Design the coil for one tooth of a potted 24-tooth motor stator. It needs 35 turns and carries 2.73 A rms continuously, at no more than 5.1 A/mm². Radii are from the motor axis, heights from the foot of the 13 mm core. The tooth is 2.8 mm wide, with end corners relieved to 2.2 mm over the last 0.23 mm. The coil slides on from outside and must fit between a shoe at radius 33.6 and the yoke at 40.7. Tooth and yoke carry a 0.05 mm insulating coat. Identical coils stand every 15 degrees. A circuit board rests on the upper head at height 17.11, and the resin ends 4 mm below the core. Both wire ends stand up at radius 39.6, 3.2 degrees either side of the tooth: one to height 19.81 for a soldered stud, the other to 18.31. The yearly quantity is 240,000.

At 2.73 A the density limit asks for 0.535 mm² of copper. Flat wire of 1.35 x 0.4 mm gives 0.54 with sharp corners, but only 0.506 with the fully rounded edges usual at this thickness, which would mean 5.4 A/mm² and miss the limit. The wire must therefore be ordered with corner radii of 0.07 mm at most, which leaves 0.536. With 0.02 mm of enamel, it fills 88% of the coil's section, where round wire stacked squarely would fill about 71%.

Five rows, each 1.39 mm wide, take 6.95 of the 7.1 mm between shoe and yoke. The slot widens outward, so the rows hold 6, 7, 7, 7 and 8 turns. Eight in the second row would run into the next coil; as built, neighbours clear by 0.12 mm.

The eye is 2.95 x 13.3 mm, which leaves 0.075 mm at the tooth's flanks for its coat. Its corners have a radius of 0.44 mm, one insulated wire thickness.

Turns cross on the upper head, which is one layer higher. The wire is self-bonding: wound on a mandrel, pressed to size and baked, because these clearances forgive no bulge.

CAD program (build123d, mm):

```python
"""Coil. Baked coil of flat wire. The turns cross on the upper head, which is a layer higher; both ends stand up from it.

The origin is on the motor axis at the core's mid-height, 6.5 mm above its foot; X runs outward along the tooth.
BOARD_Z and BOARD_TOP count from the resin's lower end, 4 mm below the core."""

from build123d import *

STACK = 13
LOWER_RING = 4
SHOE_ROOT_X = 33.6
TOOTH_W, YOKE_X = 2.8, 40.7
WIRE, ENAMEL = (1.35, 0.4), 0.02  # flat wire, wide and thick
TURN_W, TURN_T = WIRE[0] + 2 * ENAMEL, WIRE[1] + 2 * ENAMEL
ROWS = (6, 7, 7, 7, 8)  # turns that lie on each other, from shoe to yoke; they step with the slot
COIL_PLAY = (YOKE_X - SHOE_ROOT_X - len(ROWS) * TURN_W) / 2  # room for the core's coat
EYE_W, EYE_H = TOOTH_W + 2 * COIL_PLAY, STACK + 4 * COIL_PLAY
BOARD_T = 1.2
BOARD_Z = LOWER_RING + (STACK + EYE_H) / 2 + (max(ROWS) + 1) * TURN_T  # on the coils' outer rows
BOARD_TOP = BOARD_Z + BOARD_T
STUD_CIRCLE, STUD_ANGLE = 79.2, 3.2
STUD_DEPTH = 1.5
LINK_ANGLE = -STUD_ANGLE  # of a coil's finish

with BuildPart() as coil:
    for k, turns in enumerate(ROWS):
        build = turns * TURN_T
        with BuildSketch(Plane.YZ.offset(SHOE_ROOT_X + COIL_PLAY + k * TURN_W)), Locations((0, TURN_T / 2)):
            RectangleRounded(EYE_W + 2 * build, EYE_H + 2 * build + TURN_T, TURN_T + build)
        extrude(amount=TURN_W)
    for angle, top in ((STUD_ANGLE, BOARD_TOP + STUD_DEPTH), (LINK_ANGLE, BOARD_TOP)):
        with BuildSketch(), PolarLocations(STUD_CIRCLE / 2, 1, angle):
            Rectangle(*WIRE)
        extrude(amount=top - LOWER_RING - STACK / 2)
    with BuildSketch(Plane.YZ):
        RectangleRounded(EYE_W, EYE_H, TURN_T)
    extrude(amount=YOKE_X, mode=Mode.SUBTRACT)

result = coil.part
```
